- Mounts a small servo in a robot's wrist and lets a fitter tension its belt. Two in each robot, 800 a year.
- Datum: the motor's axis, on the fork's milled seat; x along the belt.
- The servo has a 60 mm square flange, 7 mm thick, a 50 mm pilot 3 mm high, and four M4 screws on a 70 mm circle at 45 degrees. It hangs behind the seat, through an opening 78 mm high; its screws come from its own side.
- The seat is a recess 98 mm high that reaches at least 38 mm each way along x. It has M4 threads at x ±18, 44 mm above and below, for cap screws on 9 mm washers.
- The pulley's hub starts 12 mm above the seat.
- The belt needs 2 mm of adjustment each way and pulls with 94 N in all.

A flat plate with slots is the simplest belt tensioner, and there is room for one. It is laser cut from 6 mm 6061-T6, and then the pilot is bored and the threads are tapped.

The plate is 64 x 97 mm. Its height fits the 98 mm recess with 0.5 mm free above and below. The slots guide it while it slides, as they leave the screws only 0.25 mm each side. Four slots along the belt allow 2.5 mm each way, and at their ends the plate still stays inside the 38 mm.

The 50 mm bore centres the motor, and the flat plate keeps its shaft square to the seat wherever it is clamped. The motor's screws come from behind, so the plate itself is tapped M4 right through; they reach 5 mm into it, one and a quarter diameters. Between the plate and the pulley's hub 6 mm remain free.

The four screws in the slots hold by friction. At about 6 kN each they resist some 3.6 kN, far above the belt's 94 N.

The part in FreeCAD (millimetres):

```python
"""Motor plate."""

import math
import FreeCAD as App
import Part
from FreeCAD import Vector

CLEAR = {3: 3.4, 4: 4.5, 5: 5.5, 6: 6.6, 8: 9, 10: 11}  # ISO 273, medium
LEAD = 0.5  # lead-in chamfer of bores and spigots


def polar(r, angle, centre=(0, 0)):
    return centre[0] + r * math.cos(math.radians(angle)), centre[1] + r * math.sin(math.radians(angle))


def bolt_circle(d, count, start=0.0, centre=(0, 0)):
    return [polar(d / 2, start + 360 * k / count, centre) for k in range(count)]


def corners(u, v, centre=(0, 0)):
    return [(centre[0] + i * u, centre[1] + j * v) for i, j in ((1, 1), (-1, 1), (-1, -1), (1, -1))]


# AC servo motor 60 frame, 200 W
WRIST_PCD, WRIST_M = 70, 4
WRIST_PILOT = (50, 3)  # diameter, height

PLATE, PLATE_SLOTS, PLATE_TRAVEL = (64, 97, 6), corners(18, 44), 5
PLATE_MOTOR_THREADS = bolt_circle(WRIST_PCD, 4, 45)


def oblong(centre, length, width):
    x, y = centre
    r, half = width / 2, (length - width) / 2
    a, b = Vector(x - half, y - r, 0), Vector(x + half, y - r, 0)
    c, d = Vector(x + half, y + r, 0), Vector(x - half, y + r, 0)
    return Part.Face(Part.Wire([
        Part.LineSegment(a, b).toShape(),
        Part.Arc(b, Vector(x + half + r, y, 0), c).toShape(),
        Part.LineSegment(c, d).toShape(),
        Part.Arc(d, Vector(x - half - r, y, 0), a).toShape(),
    ]))


plate = Part.makeBox(*PLATE, Vector(-PLATE[0] / 2, -PLATE[1] / 2, 0))
plate = plate.makeFillet(4, [e for e in plate.Edges if e.BoundBox.ZLength > PLATE[2] / 2])

for point in PLATE_SLOTS:  # they tension the belt
    slot = oblong(point, PLATE_TRAVEL + CLEAR[4], CLEAR[4])
    plate = plate.cut(slot.extrude(Vector(0, 0, PLATE[2])))

plate = plate.cut(Part.makeCylinder(WRIST_PILOT[0] / 2, PLATE[2]))
for x, y in PLATE_MOTOR_THREADS:
    plate = plate.cut(Part.makeCylinder(WRIST_M / 2, PLATE[2], Vector(x, y, 0)))

pilot_rim = [
    e for e in plate.Edges
    if isinstance(e.Curve, Part.Circle)
    and abs(e.Curve.Radius - WRIST_PILOT[0] / 2) < 1e-6
    and abs(e.CenterOfMass.z) < 1e-6
]
plate = plate.makeChamfer(LEAD, pilot_rim)

result = plate
Part.show(result)
```
